- One side plate of a robot's ball claw. The opposite plate stands parallel, with 268 mm between them.
- **Datum:** the claw's hinge axis, with u outward and v toward the upper jaw.
- **Roller bearings:** 28.575 mm outside diameter, 6.4 mm seat, at (447, 155) and (325, −211).
- **Cross members:** M6 screws at (48, 87) and (48, −17). M5 screws at (424, 195), (200, −135) and (284, −233).
- **Winch motor:** 42 mm diameter, centred at (58, 138). It ends 1 mm inside the plate, and its terminals stand out 6 mm further. It needs cooling air.
- **Ball:** rests at (313, −3) and bulges through the plate's plane with a radius of 96 mm.
- **Opposite plate:** also carries two motors, with 19 mm pilots at (97, 132) and (97, −71), and a belt idler on an M8 screw at (126, 77).
- **Knocks:** may strike walls at up to 4.4 m/s.
- One a year.

This plate leads the robot into collisions. Aluminium of this thickness could stay bent and pinch the rollers, while polycarbonate flexes and returns. It is routed from 6 mm sheet, with the bearing seats finished in the same set-up so that the rollers stay parallel.

The seats are 28.48 mm, about 0.1 mm tight, because plastic yields more than metal under a press fit. A 0.4 mm chamfer leads each bearing in.

The two jaws meet in a hollow of 80 mm radius centred at (258, 12). Its straight sides open toward the tips and clear the resting ball by about 1 mm. Rounded tips of 53 and 60 mm radius surround the roller bearings.

A 42 mm window lets the winch motor's terminals through and gives it air. The motor and idler holes of the opposite plate are cut here too and stay open, so one outline serves both.

The model, in CadQuery:

```python
"""Far jaw plate."""

import math
import cadquery as cq


def polar(radius, angle, centre=(0, 0)):
    return centre[0] + radius * math.cos(math.radians(angle)), centre[1] + radius * math.sin(math.radians(angle))


def heading(a, b):
    return math.degrees(math.atan2(b[1] - a[1], b[0] - a[0]))


CLEAR = {3: 3.4, 4: 4.5, 5: 5.5, 6: 6.6, 8: 9, 10: 11}
PLASTIC_FIT = 28.48
MOTOR_BOLTS = 50.8
PILOT_HOLE = 19.2
PLATE = 6
LEAD_IN = 0.4
CLAW_BACK = 32
BACK_EDGE, UPPER_TIP, LOWER_TIP, THROAT = (-88, 163), (447, 155, 53), (333, -203, 60), (258, 12, 80)
ROLLERS = [(447, 155), (325, -211)]
ROOTS = [(97, 132), (97, -71)]
BELT_IDLER = (126, 77)
TIE_BARS = [(48, 87), (48, -17)]
STANDOFFS = [(424, 195), (200, -135), (284, -233)]
SPARE_HOLES = [(302, 180), (146, -50)]
WINCH = (58, 138)
WINCH_WINDOW = 42
GEARHEAD_BOLT_ANGLE = 45


def chain(circles):
    """The outline of a taut line that runs anticlockwise round circles (x, y, r); r < 0 is hollow, r = 0 a corner."""
    pairs = list(zip(circles, circles[1:] + circles[:1]))
    normals = [heading(a, b) - math.degrees(math.acos((a[2] - b[2]) / math.dist(a[:2], b[:2]))) for a, b in pairs]
    outline = cq.Workplane("XY").moveTo(*polar(circles[0][2], normals[-1], circles[0]))
    for (a, b), before, after in zip(pairs, normals[-1:] + normals, normals):
        if a[2]:
            turn = (after - before) % 360 - 360 * (a[2] < 0)
            outline = outline.threePointArc(polar(a[2], before + turn / 2, a), polar(a[2], after, a))
        outline = outline.lineTo(*polar(b[2], after, b))
    return outline.close()


def motor_face(centre, angle):
    """The two bolts of a CIM motor face."""
    return [polar(MOTOR_BOLTS / 2, angle + a, centre) for a in (0, 180)]


plate = (
    chain([(CLAW_BACK, BACK_EDGE[0], 0), LOWER_TIP, (*THROAT[:2], -THROAT[2]), UPPER_TIP, (CLAW_BACK, BACK_EDGE[1], 0)])
    .pushPoints(ROLLERS).circle(PLASTIC_FIT / 2)
    .pushPoints(ROOTS).circle(PILOT_HOLE / 2)
    .pushPoints(STANDOFFS + SPARE_HOLES + [p for root in ROOTS for p in motor_face(root, GEARHEAD_BOLT_ANGLE)])
    .circle(CLEAR[5] / 2)
    .pushPoints(TIE_BARS).circle(CLEAR[6] / 2)
    .pushPoints([BELT_IDLER]).circle(CLEAR[8] / 2)
    .pushPoints([WINCH]).circle(WINCH_WINDOW / 2)  # for the winch motor's tabs and air inlets
    .extrude(PLATE)
)

result = (
    plate.edges("%CIRCLE")
    .filter(lambda e: abs(2 * e.radius() - PLASTIC_FIT) < 0.001)
    .chamfer(LEAD_IN)
)
```
